The removable cover on the back of a robot hand. It protects the finger actuators and their wires.

- Datum: the hand's tool face; z toward the fingers, +y out of the back.
- It closes the palm's open side at y = −3.9, between a cuff edge at z = 30 and the knuckle frame at z = 122.
- The palm's outline, which it should continue, is about 68 × 41 mm at z = 42, 75 × 36 at z = 62 and 76 × 32 at z = 122.
- Inside, four actuators reach y = 8.1 and out to x = ±33; their wires need 4 to 5 mm more.
- The middle two actuators stand 6 mm apart. The knuckle frame's wall between them has 6.4 mm gaps at the cover's screws.
- The actuators' hub, at z = 48 to 54, reaches y = 13.8 and out to x = ±22.
- Screws, 2.2 mm tapping, come through from the palm's side at x = 0, z = 76 and 108.
- The hand's lead, 3.5 mm thick, enters on the +x side at y = 3, z = 35, in a 5 mm rubber sleeve.
- Loads: knocks, and a hand that grasps it. 40 a year.

The cover continues a curved palm, so it takes the palm's own outline and is hollowed to a 2 mm wall. PA12 powder printing makes that curve without a tool, and the nylon takes knocks. It is smoothed and painted.

At the knuckles the inside is still 14 mm above the hand's middle. That leaves 5 to 6 mm over the actuators where their wires run. The hub's corners clear the inside by a little over 1 mm.

It is 0.2 mm short at each end, so paint and print scatter don't jam it between cuff and knuckle frame.

Two bosses 5.4 mm across stand on the centre line, between the middle actuators, and run from the parting face up to the shell. They have 1.7 mm holes, 10 mm deep, for the tapping screws. The screws come from the palm's side, so the back shows none. A 5 mm hole in the side holds the lead's rubber sleeve.

The part in CadQuery (millimetres):

```python
"""Hand back."""

import math
import cadquery as cq


def around(count, start=0):
    return [start + k * 360 / count for k in range(count)]


def even(rows, count):
    """Rows at even steps, on curves that pass through the given ones and never overshoot them."""
    steps = [b[0] - a[0] for a, b in zip(rows, rows[1:])]
    rates = [[(v - u) / h for u, v in zip(a, b)] for a, b, h in zip(rows, rows[1:], steps)]
    slopes = [rates[0], *([2 * p * q / (p + q) if p * q > 0 else 0 for p, q in zip(a, b)] for a, b in zip(rates, rates[1:])), rates[-1]]
    out = []
    for i in range(count):
        s, k = i * sum(steps) / (count - 1), 0
        while k < len(steps) - 1 and s > steps[k]:
            s, k = s - steps[k], k + 1
        t, h = s / steps[k], steps[k]
        out.append([(1 + 2 * t) * (1 - t) ** 2 * a + t * (1 - t) ** 2 * h * p + t * t * (3 - 2 * t) * b + t * t * (t - 1) * h * q for a, b, p, q in zip(rows[k], rows[k + 1], slopes[k], slopes[k + 1])])
    return out


def section(z, x0, x1, half, n):
    """The outline across the hand at z: x0 to x1, and half to each side. n: 2 an ellipse, 3 full, 5 nearly square."""
    points = []
    for angle in around(24, 90):
        x, y = math.cos(math.radians(angle)), math.sin(math.radians(angle))
        size = (abs(x) ** n + abs(y) ** n) ** (1 / n)
        points.append(cq.Vector((x0 + x1) / 2 + x / size * (x1 - x0) / 2, y / size * half, z))
    return cq.Wire.assembleEdges([cq.Edge.makeSpline(points, periodic=True, parameters=list(range(25)))])


def sections(rows, wall=0, count=14):
    """Sections for a loft through rows (z, x0, x1, half, n); with a wall, those of the room inside."""
    rows = even(rows, count)
    near = [(rows[max(k - 1, 0)], rows[min(k + 1, count - 1)]) for k in range(count)]
    inward = [[wall * math.hypot(1, (b[i] - a[i]) / (b[0] - a[0])) for i in (1, 2, 3)] for a, b in near]
    return [section(z, x0 + a, x1 - b, half - c, n) for (z, x0, x1, half, n), (a, b, c) in zip(rows, inward)]


ADAPTER_T = 12
PALM_END = 122
BED_Y = -3.9
BACK_Z = 30
HAND_WALL = 2
PALM_ROWS = [(ADAPTER_T, -26, 26, 26, 2), (24, -27, 27, 25, 2.1), (42, -34, 34, 20.5, 2.7), (62, -37.5, 37.5, 18, 3.2), (92, -38, 38, 17, 3.6), (PALM_END, -38, 38, 16, 4)]
BACK_SCREWS = (76, 108)
LEAD_Z = 35
LEAD_D = 5


def palm_skin(wall=0):
    rows = PALM_ROWS if not wall else [*PALM_ROWS[:-1], (PALM_END + 1, *PALM_ROWS[-1][1:])]
    return cq.Workplane(obj=cq.Solid.makeLoft(sections(rows, wall)))


def back_screws(d, depth):
    """Cylinders on the axes of the back's screws, from the bed up."""
    return (
        cq.Workplane("XZ", origin=(0, BED_Y, 0))
        .pushPoints([(0, z) for z in BACK_SCREWS])
        .circle(d / 2)
        .extrude(-depth)
    )


room = cq.Workplane("XY", origin=(0, BED_Y, BACK_Z + 0.2)).box(90, 40, PALM_END - BACK_Z - 0.4, centered=(True, False, False))
lead = cq.Workplane("YZ", origin=(36, 3, LEAD_Z)).circle(LEAD_D / 2).extrude(-12)

back = (
    palm_skin()
    .cut(palm_skin(HAND_WALL))
    .intersect(room)
    .union(back_screws(5.4, 30).intersect(palm_skin(1)))
    .cut(back_screws(1.7, 10))
    .cut(lead)
)

result = back
```
